- Job: close the side of a painting robot's elbow over the tail of a servo motor, and come off for service.
- Datum: the elbow joint's axis on the housing's flat joint face; x forward, z up, height outward.
- The housing's rim follows a band round two circles: radius 82 mm at the datum and radius 68 mm at x −66.
- M5 threads, 10 mm deep, at (62, ±43), (−13, ±74) and (−127.5, 0).
- The motor is centred at x −66. Its tail, 72 mm across, rises 38 mm above the face.
- A gasket 1.5 mm thick starts 2.2 mm inside the rim and must be pressed to 1.2 mm.
- 15 mbar of air pressure inside; paint mist, solvent and wiping outside.
- 300 a year.

A cast shell in A356 suits this closed, rounded form, and a sand pattern is cheap enough for 300 a year. It follows the housing's outline, stands 49 mm high and has 1.2° of draft. The outer edge is rounded by 12 mm, so mist wipes off.

The wall is 5.5 mm. That leaves 5.5 mm between the motor's tail and the ceiling. Pressure lifts the cover with only about 40 N. The gasket pushes back far harder: about 2300 mm² of it, at roughly 1 to 2 N/mm², makes 2.3 to 4.6 kN, which is under 1 kN a screw. An M5 screw of grade 8.8 clamps with about 6 kN, so five screws are ample.

The screw seats are notches 17 mm deep in the edge. They bring the heads down to 32 mm above the joint, so M5 × 40 screws reach 8 mm into the housing. A notch is 14.5 mm wide but its column only 13 mm, so the columns widen below the seats. Without this the notches would break into the inside.

The rim is milled, with a bed 1.2 mm deep inside a 2 mm land.

CAD program (FreeCAD, mm):

```python
"""Elbow cover. The origin is on the elbow joint's axis, 92 mm inside the joint face: that face is at y = 92, and height runs along +y."""

import math
import FreeCAD as App
import Part
from FreeCAD import Vector

DRAFT = 1.2  # of all sand castings
STOCK = 3  # left on cast faces that are machined
GASKET = 1.2
LAND = 2  # the metal that stands round a bed
CLEAR = 5.5  # M5
HEAD = 8.5  # ISO 4762
UP = Vector(0, 1, 0)


def polar(r, angle, centre=Vector(), level=0):
    t = math.radians(angle)
    return Vector(centre.x + r * math.cos(t), level, centre.z + r * math.sin(t))


def grown(outline, by):
    return [(centre, r + by) for centre, r in outline]


def arcs(outline):
    """Each circle of an outline with the directions of the band's normal where it arrives and leaves."""
    (p, r), (q, s) = outline
    run = q - p
    along = math.degrees(math.atan2(run.z, run.x))
    half = math.degrees(math.acos((r - s) / run.Length))
    return [(p, r, along + half, along + 360 - half), (q, s, along - half, along + half)]


def curve(points):
    """A line through two points, or an arc through three."""
    return Part.Arc(*points).toShape() if len(points) == 3 else Part.makeLine(*points)


def sketch(level, outline):
    """An outline is two circles (centre, r) with a band laid round them."""
    bends = [[polar(r, t, c, level) for t in (a, (a + b) / 2, b)] for c, r, a, b in arcs(outline)]
    edges = []
    for bend, following in zip(bends, bends[1:] + bends[:1]):
        edges += [curve(bend), curve([bend[2], following[0]])]
    return Part.Face(Part.Wire(edges))


def swept(outline, profile):
    """A body with a shaped wall: profile lists the wall's lines and arcs, by points (out from the outline, level), from one flat end to the other."""
    bends, faces = arcs(outline), []
    for (c, r, a, b), (nc, nr, _, _) in zip(bends, bends[1:] + bends[:1]):
        run = polar(nr, b, nc) - polar(r, b, c)
        for piece in profile:
            start = curve([polar(r + out, a, c, level) for out, level in piece])
            end = curve([polar(r + out, b, c, level) for out, level in piece])
            faces.append(start.revolve(c, -UP, b - a))
            faces.append(end.extrude(run))
    for out, level in (profile[0][0], profile[-1][-1]):
        faces.append(sketch(level, grown(outline, out)))
    return Part.makeSolid(Part.makeShell(faces))


def taper(length):
    return abs(length) * math.tan(math.radians(DRAFT))


def drafted(outline, a, b, edge):
    """A cast extrusion: full size at level a, with draft toward b, and a rounded edge."""
    lean = math.radians(DRAFT)
    corner = -taper(b - a)
    setback = edge * math.tan(math.pi / 4 - lean / 2)
    middle = math.pi / 4 + lean / 2
    low = (corner + setback * math.sin(lean), b - setback * math.cos(lean))
    high = (corner - setback, b)
    bend = (high[0] + edge * math.cos(middle), b - edge + edge * math.sin(middle))
    return swept(outline, [[(0, a), low], [low, bend, high]])


ELBOW_FAR_Y = 92
ELBOW_COVER_Y = 141
FAR_DRUM = [(Vector(0, 0, 0), 82), (Vector(-66, 0, 0), 68)]


def elbow_cover_body():
    return drafted(FAR_DRUM, ELBOW_FAR_Y - STOCK, ELBOW_COVER_Y, 12)


def cover_room(outline, rim, ceiling, wall, spots, lug, seat):
    """The inside of a cast cover, less the columns of its screws; these run into the wall, and widen under the seats of the heads."""
    room = drafted(grown(outline, -wall), rim - STOCK, ceiling, 4)
    flare = [(0, rim - STOCK), (taper(seat - rim), seat - 7), (4.5, seat - 3), (5, ceiling + 1)]
    columns = []
    for s in spots:
        toward_edge = s + Vector(s).normalize() * lug
        columns.append(swept([(s, lug / 2), (toward_edge, lug * 1.1)], list(zip(flare, flare[1:]))))
    return room.cut(columns)


FAR_SPOTS = [*[polar(75.5, a) for a in (35, 100, -35, -100)], Vector(-127.5, 0, 0)]


def notched(spots, seat, rim, top):
    """Screw holes whose seats are notches in a cover's edge."""
    tools = []
    for s in spots:
        tools.append(Part.makeCylinder((HEAD + 6) / 2, top - seat + 1, s + UP * seat, UP))
        tools.append(Part.makeCylinder(CLEAR / 2, seat - rim, s + UP * rim, UP))
    return tools


COVER_WALL = 5.5
FAR_SEAT = ELBOW_COVER_Y - 17
FAR_RIM = Part.makeBox(260, 2 * STOCK, 200, Vector(-155, ELBOW_FAR_Y - 2 * STOCK, -100))
# The gasket lies in a bed that is sunk into the face, so that the screws draw metal onto metal.
FAR_BED = sketch(ELBOW_FAR_Y, grown(FAR_DRUM, -LAND)).extrude(UP * GASKET)
FAR_SCREWS = notched(FAR_SPOTS, FAR_SEAT, ELBOW_FAR_Y, ELBOW_COVER_Y)


def elbow_cover_room():
    return cover_room(FAR_DRUM, ELBOW_FAR_Y, ELBOW_COVER_Y - COVER_WALL, COVER_WALL, FAR_SPOTS, 13, FAR_SEAT)


result = elbow_cover_body().cut(elbow_cover_room())
for tool in (FAR_RIM, FAR_BED, *FAR_SCREWS):
    result = result.cut(tool)
result = result.removeSplitter()
Part.show(result)
```
